Two of these hold a narrow bridge above a multicopter's avionics deck. The bridge carries the satellite antennas' masts. Datum: the middle of the bracket's foot on the deck, x across the bridge, y outward along it, z up.

- The deck is 2 mm thick, with 3.4 mm holes for M3 screws from below at x = ±9, y = 0.
- The bridge is 34 mm wide. Its underside is at z = 64, with holes for M3 screws from above at the same x and y.
- On the deck, a receiver begins at y = -45 and the edge is at y = 17.
- The bracket carries about 0.12 kg, centred up to 67 mm outboard. In a 3 g landing that is 3.5 N.
- It should add little mass high up, and must stand vibration from six rotors.
- Build rate: six a year.

The load is small: 3.5 N x 67 mm = 0.23 N m. Over half of a 30 mm foot that asks about 16 N of the screws. Stiffness and low mass matter more than strength, so I make the bracket an open frame, not a block.

Its side walls are about 3 mm thick and 30 mm wide. The top and bottom bars are 9 mm, because each takes two threaded inserts in holes 7.5 mm deep. The foot is 30 mm long and stays inside the deck's edge. The head spreads to 64 mm, which supports more of the thin bridge and shortens its overhang toward the mast. A triangular window in each wall saves some more nylon and leaves two slanting struts.

The frame would have to be milled from several sides, and a mould would need slides. Printed in PA12 powder it is one piece without supports.

The part in build123d (millimetres):

```python
"""Mast bracket."""

from build123d import *

INSERT_D = 4
INSERT_HOLE = 7.5
BRACKET_W = 30
BRACKET_H = 64
BRACKET_FOOT = 30
BRACKET_HEAD = 64
BRACKET_SCREWS = [(-9, 0), (9, 0)]
DOWN = (Align.CENTER, Align.CENTER, Align.MAX)
FLIP = Rot(180, 0, 0)


def insert_holes(*seats):
    with Locations(*seats):
        Cylinder(INSERT_D / 2, INSERT_HOLE, align=DOWN, mode=Mode.SUBTRACT)


foot, head, bar, wall = BRACKET_FOOT / 2, BRACKET_HEAD / 2, 9, 3
with BuildPart() as bracket:
    with BuildSketch(Plane.YZ) as side:
        Polygon((-foot, 0), (foot, 0), (foot + 2, BRACKET_H / 2), (head, BRACKET_H), (-head, BRACKET_H), (-foot - 2, BRACKET_H / 2), align=None)
        Polygon((wall - foot, bar), (foot - wall, bar), (foot + 2 - wall, BRACKET_H / 2), (head - 8, BRACKET_H - bar), (8 - head, BRACKET_H - bar),
                (wall - foot - 2, BRACKET_H / 2), align=None, mode=Mode.SUBTRACT)
        fillet(side.vertices().filter_by_position(Axis.Y, 1, BRACKET_H - 1), 3)
    extrude(amount=BRACKET_W / 2, both=True)
    with BuildSketch(Plane.XZ) as window:
        Polygon((0, 14), (11, 48), (-11, 48), align=None)
        fillet(window.vertices(), 2)
    extrude(amount=BRACKET_HEAD, both=True, mode=Mode.SUBTRACT)
    insert_holes(*[face * Pos(x, y) for face in (Pos(0, 0, BRACKET_H), FLIP) for x, y in BRACKET_SCREWS])

result = bracket.part
```
